- Closes the opening round a neutral bar where it passes a steel partition, so that no finger gets from the cable space to the main bars above.
- Datum: the bar's axis, on the partition's upper face.
- Bar: copper, 40 x 6, upright. It is lowered through the part after this has been fitted, and is held elsewhere.
- Partition: 1.5 mm earthed steel with an opening 76 x 42, the 76 along the bar's width. Pilot holes for 4.2 screws lie 31 to either side, square to the bar's broad faces.
- Room: 8 above the partition, where a bar support passes.
- Insulation at 400 V: at least 16 along the surface from bar to steel.
- Indoors, 35 °C air round a warm bar. No load but its own weight.
- Yearly need: 500.

This is a flat insulating cover with a hole for the bar. At 500 a year a mould doesn't pay, so it is routed from 3 mm GPO-3, a glass-polyester sheet that insulates and stands the warmth of the bar.

The bore is 42 x 8, which leaves 1 round the bar. That is enough to lower the bar through, and far too little for a finger. Its corners have a radius of 2.5, as a router bit can't cut them sharp.

From the bore's edge to the edge of the steel opening there are 17 of surface in both directions, over the 16 asked for.

The outline is 92 x 82. It laps the opening by 8 at the bar's narrow edges and by 20 at its broad faces, where the two 4.5 screw holes need the room. Each hole lies 10 from the opening and 10 from the outer edge.

The model, in build123d:

```python
"""Neutral bush. Shuts the partition's opening round the neutral bar."""

from build123d import *

CLEAR = 4.5
BAR_T = 6
SMALL_BAR_W = 40
ROUTED_R = 2.5  # inside corners of the laminate pieces
BUSH_T, BUSH_SCREWS = 3, ((0, -31), (0, 31))  # round the neutral bar in the partition
CUT = Mode.SUBTRACT


def at_z(z):
    return Plane.XY.offset(z)


def rounds(points, d):
    with BuildSketch() as sketch:
        with Locations(*points):
            Circle(d / 2)
    return sketch.sketch


def oblongs(points, w, h, r=0, angle=0):
    with BuildSketch() as sketch:
        with Locations(*points):
            if r:
                RectangleRounded(w, h, r, rotation=angle)
            else:
                Rectangle(w, h, rotation=angle)
    return sketch.sketch


def oblong(w, h, r=0, at=(0, 0), angle=0):
    return oblongs([at], w, h, r, angle)


def prism(sketch, plane, start, end, mode=Mode.ADD, draft=0):
    """Extrudes a sketch from one coordinate to another along x, y or z; with draft it narrows on the way."""
    way = plane(end).origin - plane(start).origin
    faces = [plane(start) * face for face in sketch.faces()]
    faces = [face if face.normal_at().dot(way) > 0 else -face for face in faces]
    extrude(faces, amount=way.length, taper=draft, mode=mode)


with BuildPart() as bush:
    prism(oblong(SMALL_BAR_W + 52, 82, 3), at_z, 0, BUSH_T)
    prism(oblong(SMALL_BAR_W + 2, BAR_T + 2, ROUTED_R), at_z, 0, BUSH_T, CUT)
    prism(rounds(BUSH_SCREWS, CLEAR), at_z, 0, BUSH_T, CUT)

result = bush.part
```
